A soil drill's gear motor hangs, shaft down, inside a cage of four posts. We need the piece that joins the motor's face to the posts.

Requirements, from the motor's axis:
- Motor face: 42 mm diameter, pilot 25 mm × 2 mm high, four M4 threads 10 mm deep on a 35 mm circle at 45°. The motor weighs about 0.64 kg.
- Torque 4 N·m, 8 N·m at the peak. The coupling below passes no thrust to the motor.
- Four 12 mm posts end on its upper face, on a 60 mm circle at 45°. Four 10 mm spacers continue below, and an M5 screw runs through each stack. The stacks carry the auger's thrust, 800 N in all at the peak.
- Room: 64 × 64 mm.
- Outdoor dust; one a year.

Two loads meet here: the motor's torque, and the auger's thrust that only passes through at the corners. The torque is small, 8 N·m / (4 × 30 mm) = 67 N at each post. The thrust squeezes the plate between spacer and post with 200 N on 55 mm², under 4 MPa.

A flat 4 mm plate of 6061-T6 is therefore enough, laser-cut and tumbled. The thickness also suits the motor: the 2 mm pilot sits fully inside the plate, and M4 × 12 screws reach 8 mm into threads that are 10 mm deep.

The plate is 58 mm square. That leaves 5 mm of metal outside the 5.5 mm post holes and supports the 12 mm posts completely. The corners have a 7 mm radius, nearly concentric with the holes. The centre hole is 25.2 mm, so the pilot and not the screws locates the motor.

The part in build123d (millimetres):

```python
"""Spindle plate."""

import math
from build123d import *

THICK = 4
TRACK_MOTOR_PCD = 44
SPINDLE_W = 58
SPINDLE_PCD = 60
CLEAR = {3: 3.4, 4: 4.5, 5: 5.5, 6: 6.6}
PLANETARY = {  # diameter, gearbox, can, encoder, pilot, its height, bolt circle, thread, shaft, its length
    "Track": (56, 62, 92, 10, 32, 4, TRACK_MOTOR_PCD, 5, 12, 42), "Wrist": (36, 42, 42, 16, 22, 2, 28, 3, 8, 20),
    "Feed": (40, 22, 42, 22, 22, 2, 30, 3, 8, 22), "Auger": (42, 45, 66, 12, 25, 2, 35, 4, 8, 22)}
CUT, ORIGIN = Mode.SUBTRACT, [(0, 0)]


def polar(r, angle, about=(0, 0)):
    return about[0] + r * math.cos(math.radians(angle)), about[1] + r * math.sin(math.radians(angle))


def circle_of(d, count, start=0, about=(0, 0)):
    return [polar(d / 2, start + 360 * k / count, about) for k in range(count)]


def face_of(edges):
    face = Face(Wire(edges))
    return face if face.normal_at().Z > 0 else -face


def outline(*corners):
    """A polygon through corners (x, y), or (x, y, radius) where it is rounded."""
    points, bends = [Vector(c[:2]) for c in corners], []
    for k, corner in enumerate(corners):
        here, radius = points[k], corner[2] if len(corner) > 2 else 0
        back, on = (points[k - 1] - here).normalized(), (points[(k + 1) % len(points)] - here).normalized()
        half = math.radians(back.get_angle(on)) / 2
        leg = radius / math.tan(half)
        bends.append((here + back * leg, here + (back + on).normalized() * radius * (1 / math.sin(half) - 1), here + on * leg) if radius else (here,))
    edges = []
    for bend, following in zip(bends, bends[1:] + bends[:1]):
        if len(bend) > 1:
            edges.append(Edge.make_three_point_arc(*bend))
        if (following[0] - bend[-1]).length > 1e-6:
            edges.append(Edge.make_line(bend[-1], following[0]))
    return face_of(edges)


def pad(sketch, z0, z1, mode=Mode.ADD, plane=Plane.XY):
    """Feature: the sketch extruded from z0 to z1 over the plane."""
    extrude(plane.offset(z0) * sketch, amount=z1 - z0, dir=plane.z_dir, mode=mode)


def slab(xs, ys, zs, radius=0, mode=Mode.ADD):
    """Feature: a block between the given limits, its upright edges rounded."""
    pad(outline((xs[0], ys[0], radius), (xs[1], ys[0], radius), (xs[1], ys[1], radius), (xs[0], ys[1], radius)), *zs, mode)


def bosses(points, d, z0, z1, plane=Plane.XY, mode=Mode.ADD):
    """Feature: round bosses from z0 to z1 at points of the plane."""
    add([plane * Pos(x, y, z0) * Solid.make_cylinder(d / 2, z1 - z0) for x, y in points], mode=mode)


def holes(points, d, z0=-900, z1=900, plane=Plane.XY):
    """Feature: holes, through unless limits are given."""
    bosses(points, d, z0, z1, plane, CUT)


SPINDLE_POSTS = circle_of(SPINDLE_PCD, 4, 45)

pilot, _, pcd, thread = PLANETARY["Auger"][4:8]
with BuildPart() as plate:
    slab((-SPINDLE_W / 2, SPINDLE_W / 2), (-SPINDLE_W / 2, SPINDLE_W / 2), (0, THICK), 7)
    holes(ORIGIN, pilot + 0.2)
    holes(circle_of(pcd, 4, 45), CLEAR[thread])
    holes(SPINDLE_POSTS, CLEAR[5])

result = plate.part
```
